The deck of a small amphibious vehicle is made in two halves, and this is the left one. Distances are from the vehicle's middle plane and from midway between the axles. A hatch frame reaches 362 mm out; it leans 2 degrees, and ends 85 mm aft at its top and 87 mm aft at the deck. The bow's spray ridge meets the deck 877 mm forward. The stern face meets it 1,046 mm aft as far as 485 mm out, then sweeps forward to 815 mm aft at the side. A removable side skirt stands with its inner face 982 mm out.

Four M6 screws from below hold the skirt to the deck's edge: 950 mm out at 200 mm fore and aft, and 958 mm out at 590 mm. Beams under the deck end 938 mm out. The whole deck carries 250 kg, spread. It slopes about 1 degree up toward the stern. Twenty-five a year.

A whole deck with its edges would need a blank over 2 m wide, so each half is a sheet of its own, butt-welded to the other on the middle plane behind the hatch. It is 3 mm 5052 aluminium, laser-cut and folded.

The beams stop 44 mm short of the skirt, so the outer edge must carry itself. It is folded down 33 mm and then inward to 938, a channel that stiffens the edge between beams and gives the skirt's screws a flat lip to pull on. Four 8.7 mm holes in that lip take clinch nuts, so no nut has to be held inside the channel. They are laser-cut with the blank, because even the nearest stays over 11 mm clear of the bend, almost four thicknesses, and keeps its shape in folding. The notch for the hatch leaves 0.1 mm beside the frame for the weld. The lip's free edge is broken by 0.3, since hands reach under it.

The model, in CadQuery:

```python
"""Left deck half. Half the deck, its edge folded to a channel; the halves are butt-welded behind the hatch, since one sheet is not wide enough"""

from math import cos, radians, tan
import cadquery as cq

BOW = -1
STERN = 1
ENDS = (BOW, STERN)
SKIN, SKIN_R = 3, 5  # upper body, and its inner bend radius
PLATE = 5
SEAM = 0.1  # root gap where a square-cut edge meets a slanted sheet
EDGE_BREAK = 0.3  # on cut edges that a hand meets; edges that are welded stay square
HALF_WIDTH, NOSE, BELT = 985, 1192, 854  # BELT: the lower edge of the bow and stern faces
RAKE, CREASE_X, SWEEP = 20, 485, {BOW: 19.5, STERN: 25}  # the stern face mirrors the bow's but for its sweep
DECK_Z, DECK_SLOPE, DECK_FRONT = 1240, 1.06, -877
HATCH_X = 362
HATCH_REAR = 85
EDGE_X = 938
EDGE_DROP = 33
SKIRT_SCREW_Y = (200, 590)
CLEAT_HOLE = 24
CLINCH_HOLE = 8.7  # M6 self-clinching nut


def face_y(end, x, z):
    """The outside of the bow or stern face."""
    return end * (NOSE - (z - BELT) * tan(radians(RAKE)) - max(abs(x) - CREASE_X, 0) * tan(radians(SWEEP[end])))


def face_point(end, x, top, slope=0):
    """Where the face, at x, meets a plane that is `top` high at y = 0 and rises toward the stern by `slope`."""
    rise = tan(radians(slope))
    z = (top + face_y(end, x, 0) * rise) / (1 + end * tan(radians(RAKE)) * rise)
    return (x, face_y(end, x, z), z)


SKIRT_IN, SUNK_IN = HALF_WIDTH - SKIN, HALF_WIDTH - 2 * SKIN - PLATE  # the inner faces of the skirt and of its sunk panel
EDGE_CLEATS = [(x, end * y) for x, y in zip((SUNK_IN, SKIRT_IN), SKIRT_SCREW_Y) for end in ENDS]

x, notch = HALF_WIDTH - SKIN, HATCH_X + SEAM
bend = SKIN + SKIN_R  # outer bend radius
flat_x = x - bend  # where the flat of the deck ends and the bend begins

# The sheet is modelled level, its top at z = 0, and then tilted to the deck's slope
rear = [face_point(STERN, at, DECK_Z - SKIN, DECK_SLOPE)[:2] for at in (flat_x, CREASE_X, 0)]
plan = [(flat_x, DECK_FRONT), *rear, (0, HATCH_REAR + 2.05), (notch, HATCH_REAR + 2.05), (notch, DECK_FRONT)]
deck = (
    cq.Workplane("XY")
    .polyline([(px, py / cos(radians(DECK_SLOPE))) for px, py in plan])
    .close()
    .extrude(-SKIN)
)

# Folded edge and lip
fore, aft = DECK_FRONT + 1, face_point(STERN, x, DECK_Z - SKIN, DECK_SLOPE)[1] - 5
channel = (
    cq.Workplane("XZ", origin=(0, aft, 0))
    .moveTo(EDGE_X, 0)
    .lineTo(flat_x, 0)
    .tangentArcPoint((bend, -bend))
    .lineTo(x, bend - EDGE_DROP)
    .tangentArcPoint((-bend, -bend))
    .lineTo(EDGE_X + EDGE_BREAK, -EDGE_DROP)
    .lineTo(EDGE_X, EDGE_BREAK - EDGE_DROP)
    .lineTo(EDGE_X, SKIN - EDGE_BREAK - EDGE_DROP)
    .lineTo(EDGE_X + EDGE_BREAK, SKIN - EDGE_DROP)
    .lineTo(flat_x, SKIN - EDGE_DROP)
    .tangentArcPoint((SKIN_R, SKIN_R))
    .lineTo(x - SKIN, -bend)
    .tangentArcPoint((-SKIN_R, SKIN_R))
    .lineTo(EDGE_X, -SKIN)
    .close()
    .extrude(aft - fore)
)

clinch_holes = (
    cq.Workplane("XY", origin=(0, 0, -EDGE_DROP - 1))
    .pushPoints([(px - CLEAT_HOLE, py) for px, py in EDGE_CLEATS])
    .circle(CLINCH_HOLE / 2)
    .extrude(SKIN + 2)
)

half = deck.union(channel).cut(clinch_holes)

result = half.rotate((0, 0, 0), (1, 0, 0), DECK_SLOPE).translate((0, 0, DECK_Z))
```
